Front half of a tilting camera housing for a small drone, 100,000 a year. The datum is the middle of the tilt axis, with Y up and Z forward when level.

It holds the camera module: a body 8 x 8 x 3 mm whose front face lies at Z 2.6, with a barrel of 5.4 mm diameter, 4.2 mm long, centred at Y -8.5. The other half of the housing meets it at Z 0, with screw posts at (±8.8, -6.5). Their 1.4 mm thread-forming screws reach 3.9 mm past Z 0 into this half.

The housing hangs between two bearings that start 12.7 mm from the middle and are bored 6.2 mm. It reaches 16.9 mm out on the craft's right and 16.1 mm on its left. A 6 x 1 mm rubber ring goes on the left at 14.6 mm and must not slip off. From 13.9 mm out the left bearing is bored 7.6 mm, which squeezes the ring by a fifth and clears what keeps it on. The camera's lead, three cores of 0.5 mm, leaves through the left bearing.

A two-window bezel is glued to the front. The customer wants the upper window to look like a second lens. The ground is 19.4 mm under the axis. The ring resists turning with about 0.03 N·m.

A lead through the bearing means hollow trunnions, and hollow trunnions are hard to mould in one. So the housing parts on the tilt axis, and this half carries half of each. They are 6 mm outside and 3.6 mm inside, a 1.2 mm wall. On the left a 6.9 mm rim keeps the rubber ring in place. The half draws straight from an ABS injection mould, with 1.1 mm side walls and a 1.2 mm face.

The camera's barrel goes into a 5.5 mm bore in a collar, whose back face at Z 2.6 sets the module's depth. Glue then only has to hold it.

Two screw bosses stand at the posts' places, webbed to the side walls. Tabs at top and bottom reach 1.2 mm into the other half and line the trunnion halves up, so that together they run round in the bearings.

For the upper window the face carries a 6 mm dummy lens with a ring and four pips, over a sloping sill. The housing's lower edge lies 17 mm below the axis, 2.4 mm over the ground.

The part in CadQuery (millimetres):

```python
"""Pod front."""

import math
import cadquery as cq

WALL = 1.1
DRAFT = 1
FAR = 90  # beyond every piece
PILOT_D = 1.1
PILOT_DEEP = 4.5
BOSS_D = 3.4
TRUNNION_D = 6
TRUNNION_BORE = 3.6
TRUNNION_END = 16.9
RING_X = 14.6
RIM_D = 6.9
RIM_END = 16.1
POD_PLAN = [(10.6, -17, 1.5), (12.2, -3, 6), (10.9, 9.9, 1.8)]
POD_FACE = [(-17, 3.4), (-3, 7.7), (9.9, 6.2)]
POD_LENS = -8.5
POD_EYE = (1, 3.6)
POD_SCREWS = [(-8.8, -6.5), (8.8, -6.5)]
POD_SILL = (-6.9, 9, -1.7, 0.4, 1.4)  # the slope under the dummy lens: from and to across, from and to up, height
CAMERA_BARREL = 5.4
CAMERA_SEAT = 2.6


def tan(degrees):
    return math.tan(math.radians(degrees))


def both_sides(half):
    """The whole outline of a plan that is given by its right half."""
    return half + [(-x, y, r) for x, y, r in reversed(half)]


def outline(corners, inset=0, z=0):
    """A closed wire through convex corners (x, y, radius) that run anticlockwise, moved in by inset."""
    turns = []
    for k, (x, y, radius) in enumerate(corners):
        here = cq.Vector(x, y, z)
        into = (here - cq.Vector(*corners[k - 1][:2], z)).normalized()
        out = (cq.Vector(*corners[(k + 1) % len(corners)][:2], z) - here).normalized()
        bend = math.atan2(into.cross(out).z, into.dot(out))
        inward = cq.Vector(-into.y - out.y, into.x + out.x, 0).normalized()
        here = here + inward * (inset / math.cos(bend / 2))
        r = max(radius - inset, 0.2)
        leg, sag = r * math.tan(bend / 2), r / math.cos(bend / 2) - r
        turns.append([here - into * leg, here + inward * sag, here + out * leg])
    edges = []
    for turn, following in zip(turns, turns[1:] + turns[:1]):
        edges.append(cq.Edge.makeThreePointArc(*turn))
        edges.append(cq.Edge.makeLine(turn[-1], following[0]))
    return cq.Wire.assembleEdges(edges)


def prism(corners, z0, z1, draft=DRAFT, inset=0):
    """An outline at z0, drawn to z1 and narrowing on the way by draft."""
    wires = [outline(corners, inset, z0), outline(corners, inset + (z1 - z0) * tan(draft), z1)]
    return cq.Workplane(obj=cq.Solid.makeLoft(wires, True))


def slab(x0, x1, y0, y1, z0, z1, draft=DRAFT):
    """A rectangular prism."""
    width, depth, height = abs(x1 - x0), abs(y1 - y0), z1 - z0
    narrowing = 2 * height * tan(draft)
    return (
        cq.Workplane("XY", origin=((x0 + x1) / 2, (y0 + y1) / 2, z0))
        .rect(width, depth)
        .workplane(offset=height)
        .rect(width - narrowing, depth - narrowing)
        .loft(ruled=True)
    )


def peg(x, y, z0, z1, d, draft=0):
    """A round pin of diameter d at z0 that narrows toward z1 by draft."""
    length = z1 - z0
    if not draft:
        return cq.Workplane("XY", origin=(x, y, z0)).circle(d / 2).extrude(length)
    return cq.Workplane(
        obj=cq.Solid.makeCone(d / 2, d / 2 - length * tan(draft), length, cq.Vector(x, y, z0), cq.Vector(0, 0, 1))
    )


def across_x(profile, x0=-FAR, x1=FAR):
    """A side view of (y, z) points, drawn along x."""
    return cq.Workplane("YZ", origin=(x0, 0, 0)).polyline(profile).close().extrude(x1 - x0)


def boss(x, y, tip, root):
    return peg(x, y, tip, root, BOSS_D, -0.8)


def pilot(x, y, tip, deep=PILOT_DEEP):
    """The hole in a boss, with its lead-in."""
    return peg(x, y, tip, tip + deep, PILOT_D).union(peg(x, y, tip, tip + 0.3, PILOT_D + 0.4, 35))


def pod_side(depth):
    """All that lies within the pod's front, moved in by depth."""
    (y0, z0), (y1, z1), (y2, z2) = POD_FACE
    line = [
        (y0 - 2, z0 - 2 * (z1 - z0) / (y1 - y0)),
        (y1, z1),
        (y2 + 2, z2 + 2 * (z2 - z1) / (y2 - y1)),
    ]
    return across_x([(y, z - depth * 1.1) for y, z in line] + [(y2 + 2, -5), (y0 - 2, -5)])


def pod_body(wall):
    return prism(both_sides(POD_PLAN), 0, 11, 1.5, wall).intersect(pod_side(wall))


def along_x(d, x0, x1):
    return cq.Workplane("YZ", origin=(x0, 0, 0)).circle(d / 2).extrude(x1 - x0)


def pod_half():
    """The front half of the pod, with half of each trunnion. X is the craft's left, Y up, Z forward."""
    return (
        pod_body(0)
        .union(along_x(TRUNNION_D, -TRUNNION_END, RIM_END))
        .union(along_x(RIM_D, RING_X + 0.6, RIM_END))
        .cut(pod_body(WALL))
        .cut(along_x(TRUNNION_BORE, -FAR, FAR))
        .intersect(cq.Workplane("XY").box(2 * FAR, 2 * FAR, FAR, centered=(True, True, False)))
    )


def camera_bore():
    return peg(0, POD_LENS, CAMERA_SEAT, 10, CAMERA_BARREL + 0.1, -0.6)


def face(y):
    """The height of the pod's upper face at y."""
    (y0, z0), (y1, z1) = POD_FACE[1:]
    return z0 + (y - y0) * (z1 - z0) / (y1 - y0)


inside = peg(0, POD_LENS, CAMERA_SEAT, 9, CAMERA_BARREL + 2.3, -DRAFT)
for x, y in POD_SCREWS:
    inside = inside.union(boss(x, y, 0, 9))
    inside = inside.union(slab(x, math.copysign(11, x), y - 1.2, y + 1.2, 0, 9, -0.6))  # webs from the bosses to the wall
for y0, y1, back0, back1 in ((7.4, 8.6, 7.9, 9.4), (-15.7, -14.5, -16.5, -15)):  # tabs that locate the back
    inside = inside.union(slab(-3, 3, y0, y1, -1.2, 9, -0.6))
    inside = inside.union(slab(-2.9, 2.9, back0, back1, 0, 9, 0))
inside = inside.intersect(pod_side(WALL / 2))

front = pod_half().union(inside)

# the dummy lens, with four pips in its ring
eye = (*POD_EYE, face(POD_EYE[1]))
ring = peg(0, 0, 0.4, 3, 4.4, -5).cut(peg(0, 0, 0, 0.8, 2.4, 2))
front = front.union(peg(0, 0, -0.6, 0.9, 6, 5).translate(eye)).cut(ring.translate(eye))
pip = slab(-0.7, 0.7, -0.45, 0.45, 0.2, 0.7, 5).translate((1.7, 0, 0))
for angle in (0, 90, 180, 270):
    front = front.union(pip.rotate((0, 0, 0), (0, 0, 1), angle).translate(eye))

x0, x1, y0, y1, high = POD_SILL
front = front.union(
    across_x(
        [
            (y0, face(y0) - 0.4),
            (y1, face(y1) - 0.4),
            (y1, face(y1)),
            (y0 + 0.4, face(y0) + high),
            (y0 + 0.03, face(y0) + high),
        ],
        x0,
        x1,
    )
)

front = front.cut(camera_bore())
for x, y in POD_SCREWS:
    front = front.cut(pilot(x, y, 0))

result = front
```
